- Lies between the flat underside of a quadcopter's frame and its lithium battery. It stops screw heads from denting the cells.
- Datum: the craft's centre.
- The battery is 35 mm wide and 75 long, centred at y = 6.5. A strap pulls it up, passing at x = ±17.5.
- Screw heads 5.7 mm wide and 1.65 high stand out of the frame at (±15.25, ±15.25) and (±16.5, ±30). They must stay reachable with the battery off.
- Hard landings put the craft down on its battery: about 300 N through the pad.
- It should stay on the frame when the battery is changed.
- 2,000 a year.

The screw heads are the danger, so thickness comes first. At 6 mm the pad holds the battery 4.35 mm off them, and it would have to lose 72% of its height before they touch.

About 2,000 mm² bears on the battery, so a 300 N landing presses it with 0.15 MPa. That calls for a firm closed-cell foam such as EVA. How far it squashes is still to be tested.

The outline is 34 x 72 mm, just inside the strap. It's notched at the inner screws and cut back to 26 mm wide at the ends for the outer ones. The cuts start 3.5 mm from each screw's axis, which leaves 0.65 mm round the heads and lets a key in without peeling the pad off.

One flat shape with rounded corners is a simple knife for die cutting, and adhesive holds it to the frame.

The part in CadQuery (millimetres):

```python
"""Battery pad."""

import cadquery as cq

STANDOFF_AT = (16.5, 30)
STACK_PITCH = 30.5
BATTERY_PAD, BATTERY_PAD_Y, HEAD_ROOM = (34, 72, 6), 2, 7  # firm EVA, notched round the screw heads, keeps the pack off them

# Cut back at the standoff screws
pad = (
    cq.Workplane("XY")
    .rect(BATTERY_PAD[0], 2 * STANDOFF_AT[1] - HEAD_ROOM)
    .extrude(BATTERY_PAD[2])
    .union(
        cq.Workplane("XY")
        .center(0, BATTERY_PAD_Y)
        .rect(2 * STANDOFF_AT[0] - HEAD_ROOM, BATTERY_PAD[1])
        .extrude(BATTERY_PAD[2])
    )
    .edges("|Z and (not (<X or >X or <Y or >Y))")
    .fillet(2.5)
)

# Notched at the stack screws
notches = (
    cq.Workplane("XY")
    .rarray(BATTERY_PAD[0], STACK_PITCH, 2, 2)
    .rect(BATTERY_PAD[0] - STACK_PITCH + HEAD_ROOM, HEAD_ROOM)
    .extrude(BATTERY_PAD[2])
    .edges("|Z")
    .fillet(3)
)

result = (
    pad.cut(notches)
    .edges("|Z and (<X or >X)")
    .fillet(1)
    .edges("|Z and (<Y or >Y)")
    .fillet(2)
)
```
